We need a seat for the robot's battery on the flat steel chassis plate. The pack is 160 mm wide, 185 mm long fore and aft and 144 mm high, and weighs 6.8 kg.

Take the point under the pack's centre, on the plate, as datum. The plate has four M4 threads at 95 mm to each side and 15 mm fore and aft. A hold-down strap uses the same threads. Its feet are 50 mm long fore and aft, reach from 81 to 103 mm on each side, and must stand level with the pack's underside.

Your part stops the pack from sliding fore and aft in hard braking and knocks, up to 3 g or 200 N. With the strap and the rear shell's bracket unscrewed, a technician lifts the pack slightly and draws it out to the rear. Other units stand 101 mm ahead of the datum and 109 mm to each side, the rear shell's bracket, 53 mm high, stands 124 mm behind it, and two pillars, 16 mm thick, stand 100 mm to each side and 66 mm behind. At the rear corners the bumper's lugs slide fore and aft, 6 to 9 mm above the plate: they begin 82 mm to each side, and come as near as 79 mm behind the datum. Their guides are screwed down on the plate, from 84 mm to each side and 90 mm behind the datum. 3,000 a year.

Two low lips and a floor are all the pack needs, so this is one piece of 1.9 mm mild steel, laser-cut, bent twice and zinc plated.

The lips stand across the front and rear, 10 mm high outside and 8.1 above the floor. That is low enough to lift 6.8 kg over. They are 189 mm apart inside; with a bend radius of 2 mm this leaves exactly 185 mm of flat floor, so a centred pack lies flat. A knock can still slide it up to 2 mm onto a bend, and there only the strap holds it down. A 200 N knock at 8 mm height gives 1,600 N mm over 96 mm³, or 17 MPa.

The floor with its lips is as wide as the pack, 160 mm, and so passes the bumper's lugs by 2 mm on each side, and their guides by 4 mm. In the middle it grows an ear on each side, 206 mm over both and 50 mm long, with 4.5 mm holes over the four threads. The strap's feet stand on these ears, level with the pack's underside, and the strap's own screws hold the tray. It needs none of its own.

CAD program (FreeCAD, mm):

```python
"""Battery tray. With the strap and the rear shell bracket unscrewed, the battery lifts over the low lip and leaves to the rear."""

import FreeCAD as App
import Part
from FreeCAD import Vector

BOTH = (-1, 1)
T_THIN = 1.9
BEND_R = 2
BATTERY = (160, 185, 144)
BATTERY_Y = 67.5
STRAP_W = 50
STRAP_SCREWS = [(s * 95, BATTERY_Y + t * 15) for s in BOTH for t in BOTH]


def bores(places, d, z0, z1):
    """Upright holes at these places."""
    return [Part.makeCylinder(d / 2, z1 - z0, Vector(x, y, z0)) for x, y in places]


half = BATTERY[1] / 2 + BEND_R + T_THIN
inside = half - T_THIN
section = [(-half, 10), (-half, 0), (half, 0), (half, 10),
           (inside, 10), (inside, T_THIN), (-inside, T_THIN), (-inside, 10)]
points = [Vector(-BATTERY[0] / 2, y, z) for y, z in section]
tray = Part.Face(Part.makePolygon(points + points[:1])).extrude(Vector(BATTERY[0], 0, 0))

# round bends, along x at the inner and outer corners
for z, r in ((T_THIN, BEND_R), (0, BEND_R + T_THIN)):
    bend = [e for e in tray.Edges
            if abs(e.CenterOfMass.x) < 1e-4 and abs(e.CenterOfMass.z - z) < 1e-4]
    tray = tray.makeFillet(r, bend)

# ears under the strap's feet
ears = Part.makeBox(206, STRAP_W, T_THIN, Vector(-206 / 2, -STRAP_W / 2, 0))
ears = ears.makeFillet(3, [e for e in ears.Edges if abs(e.Length - T_THIN) < 1e-4])
tray = tray.fuse(ears).removeSplitter()

tray = tray.cut(bores([(x, y - BATTERY_Y) for x, y in STRAP_SCREWS], 4.5, 0, T_THIN))

result = tray
Part.show(result)
```
